Wafers are counted by a frame that tips into the pod. This part is the rocker that carries the frame on one end and is driven at the other. Quantity: 400 a year; clean air.

Datum: the pivot, a 10 mm shaft; mm, with the tool side positive. At +151 a cross bar 30 high stands across the end; its notch is 10.1 wide and 1.5 deep, and M5 screws come through it 7 above and below. At -132 a roller 8 across, held in a fork 10.5 wide, moves straight down by 10 and pushes with 100 N. A stop screw meets the underside at -96.

Between +45 and +57 the part passes a slot 14 wide, from 22 below to 30 above the pivot; farther on, a wall slot of the same width. Two sensor leads, 2.8 thick, run along it to the bar.

Both slots and the fork ask for a thin plate on edge: 10 mm thick, with 2 mm a side in the slots and 0.25 in the fork. 6061-T6, milled from both faces and anodised.

It is 30 mm high from the bar to just past the pivot, like the bar that it squares, and tapers to 16 at the driven end, where the moment fades. At the pivot 100 N x 132 mm gives 13 N m, about 12 MPa with bore and groove taken out.

The roller goes straight while the blade swings, so its distance from the pivot grows by 0.4 mm. The slot is 3 mm longer than the roller to allow for that, and 8.06 high to limit play.

The end enters the bar's notch by 1.5 mm and is held against one flank by two M5 screws, 13 mm deep. A groove 6 wide and 3.2 deep in the upper edge sinks both leads side by side.

The model, in build123d:

```python
"""Mapper blade."""

from build123d import *

def grid(us, vs):
    return [(u, v) for u in us for v in vs]


def pair(half, middle=0):
    return (middle - half, middle + half)


PITCH = {2: 0.4, 3: 0.5, 4: 0.7, 5: 0.8, 6: 1, 8: 1.25, 10: 1.5}
LEAD_IN = 0.5
ROLLER_D = 8
SLOT_PLAY = 0.06
LEAD_GROOVE = (3, 3.2)
MAPPER_LEVER = 132
PIVOT_Y = -100
PIVOT_BEARING = (10, 12.9, 19, 5)  # F6800: bore, inner ring, outside, width
MAPPER_BLADE_T, MAPPER_BLADE_H, TAIL_H, TAIL_ROOT, TAIL_TAPER = 10, 30, 16, 20, 97
FRAME_Y = 51
FRAME_BAR_HOLES = pair(7)
FRAME_NOTCH = 1.5
HANG = (Align.CENTER, Align.CENTER, Align.MAX)
TURNS = {"+X": (0, 90, 0), "-X": (0, -90, 0), "+Y": (-90, 0, 0), "-Y": (90, 0, 0), "+Z": (0, 0, 0), "-Z": (180, 0, 0)}


def at(way, level, point=(0, 0), turn=0):
    """A place on the face that looks that way and lies at that level; its z points out of the face."""
    xyz = list(point)
    xyz.insert("XYZ".index(way[1]), level)
    return Pos(*xyz) * Rot(*TURNS[way]) * Rot(0, 0, turn)


def on(way, level, points, turn=0):
    return [at(way, level, point, turn) for point in points]


def outline(points):
    """A closed outline through (u, v) or (u, v, corner radius)."""
    with BuildSketch() as sketch:
        Polygon(*[p[:2] for p in points], align=None)
        for u, v, radius in (p for p in points if len(p) == 3):
            fillet(sketch.vertices().sort_by_distance((u, v, 0))[0], radius)
    return sketch.sketch


def block(xs, ys, zs, mode=Mode.ADD):
    with Locations((sum(xs) / 2, sum(ys) / 2, sum(zs) / 2)):
        Box(abs(xs[1] - xs[0]), abs(ys[1] - ys[0]), abs(zs[1] - zs[0]), mode=mode)


def drill(places, d, depth):
    with Locations(*places):
        Cylinder(d / 2, depth, align=HANG, mode=Mode.SUBTRACT)


def tap(places, m, depth):
    """Blind tapped holes; the core hole runs three pitches deeper."""
    drill(places, m, depth)
    drill(places, m - PITCH[m], depth + 3 * PITCH[m])


def lead_in(places, d):
    with Locations(*places):
        Cone(d / 2, d / 2 + LEAD_IN, LEAD_IN, align=HANG, mode=Mode.SUBTRACT)


def ream(places, d, depth):
    drill(places, d, depth)
    lead_in(places, d)


tail, end, half = -MAPPER_LEVER - 10, FRAME_Y + FRAME_NOTCH - PIVOT_Y, MAPPER_BLADE_H / 2
waist, slim = -TAIL_ROOT - TAIL_TAPER, TAIL_H / 2
with BuildPart() as blade:
    with BuildSketch(Plane.YZ):
        add(outline([(tail, -slim, 4), (waist, -slim), (-TAIL_ROOT, -half), (end, -half), (end, half), (-TAIL_ROOT, half), (waist, slim), (tail, slim, 4)]))
        with Locations((-MAPPER_LEVER, 0)):
            SlotCenterToCenter(3, ROLLER_D + SLOT_PLAY, mode=Mode.SUBTRACT)
    extrude(amount=MAPPER_BLADE_T / 2, both=True)
    ream([at("+X", MAPPER_BLADE_T / 2)], PIVOT_BEARING[0], MAPPER_BLADE_T)
    block(pair(LEAD_GROOVE[0]), (tail, end), (half - LEAD_GROOVE[1], half), Mode.SUBTRACT)
    tap(on("+Y", end, grid([0], FRAME_BAR_HOLES)), 5, 13)

result = blade.part
```
